The palm of this rehabilitation glove is open, so that the wearer can feel and hold a cup. One part crosses the opening and draws the two sides of the glove together. From the middle of the palm, its fixed end meets the glove 44 to 53 mm toward the thumb. On the little-finger side it must grip the loop-faced panel between 56 and 84 mm out, wherever the hand's size puts it. Across the open palm it may cover no more than 25 mm of the hand's length. It's tightened by hand with about 5 N and gets sweaty. Plan for 20,000 pieces a year.

Here the palm's freedom sets the width and the hand's size sets the length. The strap is 20 mm wide across the palm, inside the 25 mm allowed, and 140 mm from end to end. It is die-cut from 2 mm stretch neoprene. A pull of 5 N stretches it by 5 / (0.6 x 20), about 40 %, so it gives as the hand closes round an object.

At the thumb the end has 2 mm corners and is sewn down. At the other end the outline turns toward the wrist and has 6 mm corners, which suit an end that is handled every day. Its underside there takes a separate hook patch. Because the panel is loop-faced over an area, the same strap can be pulled further on a slimmer hand.

The model, in build123d:

```python
"""Palm strap, as it lies let out on the hand. The tables and functions serve the glove's other cloth pieces too.
In the strap's flat pattern y = 0 is the middle of the palm, +y runs toward the thumb and +x toward the wrist.
In the worn solid the palm faces down and the thumb is at -y; the origin lies inside the hand, 35 mm from the strap's outer face across the palm."""

import math
from collections import namedtuple
from functools import cache
from build123d import *

PITCH = 23  # from clip to clip
STUD_L = 14
STUD_W = 5
PRONG_T = 2.2
LONG, SHORT = 7, 5  # fold groups of the two lengths of bellows
Digit = namedtuple("Digit", "x y heading groups still curl")
DIGITS = {
    "thumb": Digit(-25, -60.5, -25, SHORT, 2, 111),
    "index": Digit(-43, -19, -7, LONG, 2, 200),
    "middle": Digit(-49, -0.7, 2, LONG, 2, 200),
    "ring": Digit(-35, 17, 10, LONG, 2, 200),
    "little": Digit(-45, 35.5, 21.5, SHORT, 1, 200),
}
CLOTH = 2
TAPE = 1
FINGER_W, KNUCKLE_W, THUMB_W, TIP_OVER = 28, 25, 35, 8
POCKET_DEPTH = {FINGER_W: 23, THUMB_W: 26}
JOINT_X = 6  # the one orange cloth is drawn in shares, one a link, that end so far past each stud
HAND = ((0, 3, 23),
        ((-8, 3, 24.1, 24), (-38, 6.5, 32.4, 22), (-58, 9, 38.5, 14), (-132, 24, 43, 14), (-180, 10, 33, 20)),
        ((15, 8.5, 26.3, 12), (75, 23, 40, 14), (125, 19, 42, 16), (180, 10, 36, 22)))  # palm side
STRAP = ((0, 11, 36.4), ((-40, 21, 49.5, 30), (-108.5, 22.9, 49.9, 13), (-132, 24, 46, 17)), ((58, 5, 43.5, 12), (125, 19, 44, 14)))  # it holds the tubes down
PALM = ((180, 10, 35), ((125, 19, 45, 24), (75, 23, 43, 19)), ((-132, 24, 45, 22),))
FINGER = ((0, 0, 0), ((-25, 0, 4.5, 12),), ((25, 0, 4.5, 12),))
KNUCKLE = ((0, 0, 0), ((-25, 3, 5.7, 12),), ((25, 3, 5.7, 12),))
THUMB = ((0, 0, 0), ((-25, 0, 6, 16),), ((25, 0, 6, 16),))
Fold = namedtuple("Fold", "before at across width angle radius")


def facet(row, lift):
    """The plane of one row of a form."""
    turn, flare = math.radians(row[0]), math.radians(row[1])
    normal = Vector(math.sin(flare), math.cos(flare) * math.sin(turn), math.cos(flare) * math.cos(turn))
    return Plane(normal * (row[2] + lift), x_dir=Vector(1, 0, 0) - normal * normal.X, z_dir=normal)


def rolled(fold, run):
    """Where the flat pattern lies after that much of it has gone round the fold."""
    centre, hinge = fold.at - Vector(0, 0, fold.radius), Vector(0, 0, 1).cross(fold.across)
    return fold.before * Location(centre, hinge, fold.angle * run / fold.width) * Location(-centre - fold.across * run)


@cache
def folds(form, thick=CLOTH, lift=0):
    """The place of the form's middle facet, and the folds on each side of it, in the flat pattern."""
    sides = []
    for rows in form[1:]:
        place, side = facet(form[0], lift).location, []
        for row in rows:
            ahead = Plane(place.inverse() * facet(row, lift).location)
            angle, radius = math.acos(ahead.z_dir.Z), row[3] + lift
            across = Vector(ahead.z_dir.X, ahead.z_dir.Y).normalized()
            start = ahead.origin.dot(ahead.z_dir) / math.sin(angle) - radius * math.tan(angle / 2)
            side.append(Fold(place, across * start, across, angle * (radius - thick / 2), math.degrees(angle), radius))
            place = rolled(side[-1], side[-1].width)
        sides.append(side)
    return facet(form[0], lift).location, sides


def on_cloth(form, x, y, thick=CLOTH, lift=0):
    """Where a point of the flat pattern lies on the outside of the worn cloth, with z standing out."""
    place, sides = folds(form, thick, lift)
    for side in sides:
        for fold in side:
            run = (Vector(x, y) - fold.at).dot(fold.across)
            if run <= 0:
                break
            place = rolled(fold, min(run, fold.width))
    return place * Pos(x, y)


def blank(corners, studs=()):
    """A die-cut blank from its corners (x, y, radius), less two holes at each stud (x, y, angle)."""
    with BuildSketch() as cut:
        Polygon(*[corner[:2] for corner in corners], align=None)
        for x, y, radius in corners:
            if radius:
                fillet(cut.vertices().sort_by_distance((x, y, 0))[0], radius)
        for x, y, angle in studs:
            with Locations(Pos(x, y) * Rot(0, 0, angle)), GridLocations(0, STUD_L - PRONG_T, 1, 2):
                RectangleRounded(STUD_W + 0.4, PRONG_T + 1, 1, mode=Mode.SUBTRACT)
    return cut.faces().sort_by(SortBy.AREA)[-1]


def between(face, fold, start, end):
    """The part of a flat face that lies between two distances from the start of a fold."""
    band = Plane(fold.at, x_dir=fold.across, z_dir=(0, 0, 1)) * Pos((start + end) / 2, 0) * Face.make_rect(end - start, 1000)
    common = face.intersect(band)
    return Compound(common.faces() if common else [])


def worn(face, form, thick=CLOTH, lift=0):
    """The blank as it lies on its form: flats and rolled folds, cut square to the cloth along the blank's edges."""
    place, sides = folds(form, thick, lift)
    middle = spare = Face(face.outer_wire().offset_2d(0.4))
    parts = []
    for side in sides:
        rest = spare
        middle = between(middle, side[0], -500, 0)
        for fold, after in zip(side, [*side[1:], None]):
            frame = Plane(fold.at, x_dir=fold.across, z_dir=(0, 0, 1)).location
            if (zone := between(rest, fold, 0, fold.width)).faces():
                box = zone.moved(frame.inverse()).bounding_box()
                edge = Face.make_rect(box.size.Y, thick, Plane.YZ).moved(Pos(0, box.center().Y, -thick / 2))
                parts.append(Solid.revolve(edge, fold.angle, Axis((0, 0, -fold.radius), (0, 1, 0))).moved(fold.before * frame))
            if not (rest := between(rest, fold, fold.width, 500)).faces():
                break
            flat = between(rest, after, -500, 0) if after else rest
            parts += [Solid.extrude(f, (0, 0, -thick)).moved(rolled(fold, fold.width)) for f in flat.faces()]
    first, *others = [Solid.extrude(f, (0, 0, -thick)).moved(place) for f in middle.faces()] + parts
    cloth = first.fuse(*others, tol=1e-4).solid()
    for wire in face.wires():
        knife = []
        for edge in wire.edges():
            count = max(8, int(edge.length))
            steps = [k / count for k in range(count + 1)]
            spots = [on_cloth(form, (edge @ s).X, (edge @ s).Y, thick, lift) for s in steps]
            rails = [Edge.make_spline([(spot * Pos(0, 0, z)).position for spot in spots], parameters=steps) for z in (0.4, -thick - 0.4)]
            knife.append(Face.make_surface_from_curves(*rails))
        cloth = max(cloth.split(Shell(knife), keep=Keep.ALL), key=lambda solid: solid.volume)
    with BuildPart() as piece:
        add(cloth)
    return piece.part


def spot(name, along, across=0):
    """A point of the hand's flat pattern, measured from a digit's root holder; across runs toward the little finger."""
    digit = DIGITS[name]
    cos, sin = math.cos(math.radians(digit.heading)), math.sin(math.radians(digit.heading))
    return digit.x - along * cos + across * sin, digit.y + along * sin + across * cos


def knuckle(name, across, along=JOINT_X):
    """A point by the last stud on the hand, where a digit's cloth leaves it."""
    return spot(name, DIGITS[name].still * PITCH + along, across)


HAND_STUDS = [(*spot(name, k * PITCH), -digit.heading) for name, digit in DIGITS.items() for k in range(digit.still + 1)]
SEAM = [knuckle("thumb", -THUMB_W / 2 - 4, -6), knuckle("thumb", THUMB_W / 2, -6), (-74, -26), (-84, 0), (-69, 24), (-56, 40), (-48, 60)]  # between the orange and the black panel
WEB = [(*knuckle("index", -KNUCKLE_W / 2 - 2.8, 25), 0), (*knuckle("index", -KNUCKLE_W / 2 - 4.4, 18), 15), (-90, -44, 9), (-93, -66, 6),
       (*knuckle("thumb", THUMB_W / 2 + 4, 21), 3), (*knuckle("thumb", THUMB_W / 2, PITCH), 0)]  # the free edge between index and thumb
CUFF = [(76, 91), (54, 72), (37, 48), (27, 20), (26, -12), (34, -50), (49, -81), (63, -98)]  # the wrist opening
BINDING_W = 9
STRAP_W, SLEEVE_W, SLEEVE_END, STRAP_X = 36, 39, -15, -5
PATCH = [(-2, -53), (11, -47), (21, -75), (5, -78)]  # the box stitch


def curved(line):
    return [(x, y, 60 if 0 < k < len(line) - 1 else 0) for k, (x, y) in enumerate(line)]


def inside_cuff(by):
    return [(x - by * math.cos(y / 115), y + by * math.sin(y / 115)) for x, y in CUFF]


def back_blank():
    w = KNUCKLE_W / 2
    return blank([*[(x, y, 0) for x, y in SEAM], (*knuckle("little", w + 8, -3), 3), (*knuckle("little", w), 0), (*knuckle("little", -w), 0),
                  (*knuckle("ring", w - 1.5), 0), (*knuckle("ring", -w), 0), (*knuckle("ring", -w - 1.5), 0), (*knuckle("middle", w), 0), (*knuckle("middle", -w), 0),
                  (*knuckle("index", w + 0.5), 0), (*knuckle("index", -w), 0), (*knuckle("index", -w - 1.6, 25), 0), *WEB,
                  (*knuckle("thumb", THUMB_W / 2), 0), (*knuckle("thumb", -THUMB_W / 2), 0), (*knuckle("thumb", -THUMB_W / 2, 10), 0), (*knuckle("thumb", -THUMB_W / 2 - 4, 10), 3)], HAND_STUDS)


def wrist_blank():
    palm = [(32, -129, 10), (8, -112, 25), (-44, -128, 8)]  # the palm is open
    flap = [(-30, 100, 8), (14, 88, 20), (52, 124, 12)]
    return blank([*palm, *[(x, y, 0) for x, y in SEAM], *flap, *curved(CUFF)], HAND_STUDS)


def binding_blank():
    return blank([*curved(CUFF), *curved(inside_cuff(BINDING_W)[::-1])])


def strap_blank():
    front, rear = STRAP_X - STRAP_W / 2, STRAP_X + STRAP_W / 2
    tab = [(20, -98.5, 6), (34, -113.5, 6), (45, -103, 6), (30.5, -87.5, 4)]  # goes on under the wrist
    return blank([(front + 3, 55, 60), (front, -14, 100), (-3, -87, 25), *tab, (32, -76, 20), (rear, -10, 60), (rear - 6, 52, 30), (14, 80, 2), (-12, 88, 2)])


def sleeve_blank():
    front, rear = STRAP_X - SLEEVE_W / 2, STRAP_X + SLEEVE_W / 2
    return blank([(front + 3, 44, 2), (front, SLEEVE_END - 3, 2), (rear, SLEEVE_END + 3, 2), (rear - 5, 42, 2)])


def patch_blank():
    return blank([(*PATCH[0], 1.5), (*PATCH[1], 1.5), (28, -76, 15), (29, -88, 6), (43, -103, 5), (34, -111.5, 5), (20.5, -97, 6), (6, -87, 10)])  # runs on to the strap's end and grips the wrist panel


def flap_patch_blank():
    return blank([(44, -98, 2), (55, -109, 2), (37, -127, 2), (26, -116, 2)])  # closes the wrist


def palm_strap_blank():
    return blank([(-43, -87, 6), (-23, -81, 6), (-30, -50, 60), (-30, 44, 2), (-50, 53, 2), (-50, -56, 60)])  # drawn let out; pulled on round the hand, it draws the open palm together


def palm_patch_blank():
    return blank([(-42, -84, 2), (-26, -75, 2), (-30, -56, 2), (-47, -63, 2)])  # hook tape; it grips the wrist panel wherever the strap is pulled to


def length_blank(root, width, tip=False):
    """One link's share of the whole back, with both holes of its stud."""
    end, radius = (PITCH + TIP_OVER, width / 2 - 1) if tip else (PITCH + JOINT_X, 0)
    return blank([(JOINT_X, -root / 2, 0), (end, -width / 2, radius), (end, width / 2, radius), (JOINT_X, root / 2, 0)], [(PITCH, 0, 0)])


def pocket_rim(form, width):
    """Half the width of a pocket, and the height at which it is sewn under the edge of the back."""
    edge = (on_cloth(form, 0, width / 2) * Pos(0, 0, -CLOTH)).position
    return round(edge.Y, 1), round(edge.Z + 0.4, 1)


def pocket_form(form, width):
    half = pocket_rim(form, width)[0]
    return (90.5, 0, half), ((-90.5, 0, half, half),)


def pocket_blank(form, width):
    """A half round with two straight walls; the middle of the round is the origin."""
    fold, wall = folds(pocket_form(form, width))[1][0][0], POCKET_DEPTH[width] - pocket_rim(form, width)[0]
    with BuildSketch() as cut:
        with Locations((PITCH / 2, fold.width / 2)):
            Rectangle(PITCH, fold.width + 2 * wall)
        with Locations((8, fold.width / 2)):
            SlotOverall(14, 7, rotation=90, mode=Mode.SUBTRACT)  # window at the finger's crease
    return cut.face()


CUT = {
    "back_panel": (back_blank, HAND, CLOTH, 0),
    "wrist_panel": (wrist_blank, HAND, CLOTH, 0),
    "cuff_binding": (binding_blank, HAND, TAPE, TAPE),
    "wrist_strap": (strap_blank, STRAP, CLOTH, 0),
    "strap_sleeve": (sleeve_blank, STRAP, CLOTH, CLOTH),
    "hook_patch": (patch_blank, STRAP, TAPE, -CLOTH),
    "flap_patch": (flap_patch_blank, HAND, TAPE, TAPE),
    "palm_strap": (palm_strap_blank, PALM, CLOTH, 0),
    "palm_patch": (palm_patch_blank, PALM, TAPE, -CLOTH),
    "knuckle_back": (lambda: length_blank(KNUCKLE_W, FINGER_W), KNUCKLE, CLOTH, 0),
    "finger_back": (lambda: length_blank(FINGER_W, FINGER_W), FINGER, CLOTH, 0),
    "fingertip_back": (lambda: length_blank(FINGER_W, FINGER_W, True), FINGER, CLOTH, 0),
    "thumb_back": (lambda: length_blank(THUMB_W, THUMB_W), THUMB, CLOTH, 0),
    "thumb_tip_back": (lambda: length_blank(THUMB_W, THUMB_W, True), THUMB, CLOTH, 0),
    "finger_pocket": (lambda: pocket_blank(FINGER, FINGER_W), pocket_form(FINGER, FINGER_W), CLOTH, 0),
    "thumb_pocket": (lambda: pocket_blank(THUMB, THUMB_W), pocket_form(THUMB, THUMB_W), CLOTH, 0),
}
name = "palm_strap"

pattern, *lie = CUT[name]

result = worn(pattern(), *lie)
```
